This part closes the bottom of a welded foot and passes the track's weight to two levelling screws. The foot is a U folded from 8 mm plate, open outward. Take the outer face of the track's beam, where the foot's back is welded, as x = 0. The inside of the back is then at x = 8, the ribs are 154 mm apart inside and end at x = 98, and the inside bends have a 10 mm radius. The M20 screws stand at x = 52, 35 mm to each side of the middle, with a nut below and a lock nut above. The worst load is 13 kN downward on one foot, shared by both screws; this includes an allowance of two for the robot's movements. The foot stands on a machine shop floor. Yearly need: 2,500.

At 2,500 a year with only an outline and two holes, laser-cut S235 plate suits, and it welds to the foot.

The plate fills the U but for 1 mm at each rib: 90 × 152 mm, with 11 mm radii on the two inner corners to clear the 10 mm bends. At the full 154 mm it would have no gap to the ribs, and a foot folded slightly narrow wouldn't take it. The welds bridge the 1 mm left on each side. The holes are 22 mm, which gives the M20 screws 2 mm of play for feet that weld slightly out of place.

Bending between the ribs sets the thickness. Each screw pushes with 6.5 kN, 42 mm from a rib. Across the holes 68 mm of width is left, so 20 mm plate sees 6,500 × 42 / (68 × 20² / 6) = 60 MPa. At 10 mm it would be 241 MPa, past the steel's yield.

The model, in CadQuery:

```python
"""Sole."""

import cadquery as cq

BEAM_OUT = 398
FOOT_L = 170
FOOT_W = 98
FOOT_T = 8
FOOT_BEND = 10
SOLE_T = 20
SOLE_GAP = 1  # to each rib, bridged by the weld
LEVEL_X = 450
LEVEL_PITCH = 70
CLEAR = {4: 4.5, 5: 5.5, 6: 6.6, 8: 9, 10: 11, 12: 13.5, 16: 17.5, 20: 22}


def row(count, pitch):
    return [(k - (count - 1) / 2) * pitch for k in range(count)]


sole = (
    cq.Workplane("XY")
    .moveTo(FOOT_T, 0)
    .box(
        FOOT_W - FOOT_T,
        FOOT_L - 2 * (FOOT_T + SOLE_GAP),
        SOLE_T,
        centered=(False, True, False),
    )
    .edges("|Z and <X")
    .fillet(FOOT_BEND + 1)
    .cut(
        cq.Workplane("XY")
        .pushPoints([(LEVEL_X - BEAM_OUT, y) for y in row(2, LEVEL_PITCH)])
        .circle(CLEAR[20] / 2)
        .extrude(SOLE_T)
    )
)

result = sole
```
